Users of our probe station connect a 12.7 mm liquid nitrogen line, and an exhaust of the same size, by pushing the tube into a coupling and tightening a nut by hand. Please design that nut. It may have to be undone with a bare hand while the line is still cold.

The datum is the flat end face of the coupling body. The body has a 13 mm bore and an M26 x 1.5 male thread that runs back 8 mm from the face. A 30 mm collar starts 23 mm behind the face. A silicone O-ring, 12.7 x 2.62, lies round the line against the face; the nut must squeeze it onto both by about 20% and then come to a firm stop.

Gas pressure is at most 0.5 bar. The two couplings stand 60 mm apart, and fingers must get between the nuts. Yearly need: 120.

A metal nut on a cold nitrogen line would freeze to bare skin. PTFE conducts little heat and stays tough in the cold. Its low strength is enough here: gas at 0.5 bar pushes with at most 0.05 × π/4 × 19.8² = 15 N. A firm hand loads it more: 2 N m, at a friction of 0.1, pulls the thread with about 700 N. Over 370 mm² that is 2 MPa in shear, and PTFE yields at about 5. The nut is turned from rod.

A 45° cone, 19.8 mm wide at its mouth, wedges the O-ring against the line and the body's face. The largest circle that fits between the three is 2.08 mm, against a cord of 2.62 mm, so the squeeze is about 20%. The flat round the cone lands on the body's face and stops the nut there, so the squeeze does not depend on the user's hand.

The thread is 6.5 mm long with a 2 mm relief behind it, so the flat can reach the face. A standard M26 x 1.5 thread could seize in the cold: by -50 °C, about the limit of a silicone O-ring, PTFE shrinks by 1% and the stainless steel body by 0.1%. That closes the thread by 0.23 mm, and a standard fit may have only 0.03 mm of play. So the nut's thread is opened by 0.3 mm on all its diameters, which leaves 0.1 mm of play in the cold, and the relief is 26.8 mm wide to clear it. Beyond the cone a 13 mm bore guides the line. The outside is 43 mm, a good hand grip that leaves 17 mm between the two nuts.

The model, in FreeCAD:

```python
"""Coupling nut. PTFE, so that a bare hand can turn it while the line is cold.

z = 0 is the nut's open end, and z points away from the coupling body, whose end face (the datum) lies at z = 8.5.
"""

import FreeCAD as App
import Part
from FreeCAD import Vector

BAYONET_BORE = 13
COUPLING_L = 31
NUT_THREAD = 26
COLD_PLAY = 0.3  # on the thread's diameters: PTFE shrinks more than the steel body
THREAD_RELIEF = 2
LINE_CONE_D = 19.8
NUT_D, NUT_START, NUT_END = 43, 22.5, 36.5


def cylinder(d, start, end):
    return Part.makeCylinder(d / 2, end - start, Vector(0, 0, start))


length, floor = NUT_END - NUT_START, COUPLING_L - NUT_START
nut = cylinder(NUT_D, 0, length)
nut = nut.makeChamfer(0.8, [e for e in nut.Edges if isinstance(e.Curve, Part.Circle)])
nut = nut.cut(cylinder(NUT_THREAD + COLD_PLAY, 0, floor))  # M26 x 1.5, opened by COLD_PLAY
nut = nut.cut(cylinder(NUT_THREAD + 0.8, floor - THREAD_RELIEF, floor))  # thread relief
nut = nut.cut(Part.makeCone(LINE_CONE_D / 2, 0, LINE_CONE_D / 2, Vector(0, 0, floor)))  # wedges the O-ring onto the line and the body's face: 20% squeeze
nut = nut.cut(cylinder(BAYONET_BORE, 0, length))

result = nut.removeSplitter()
Part.show(result)
```
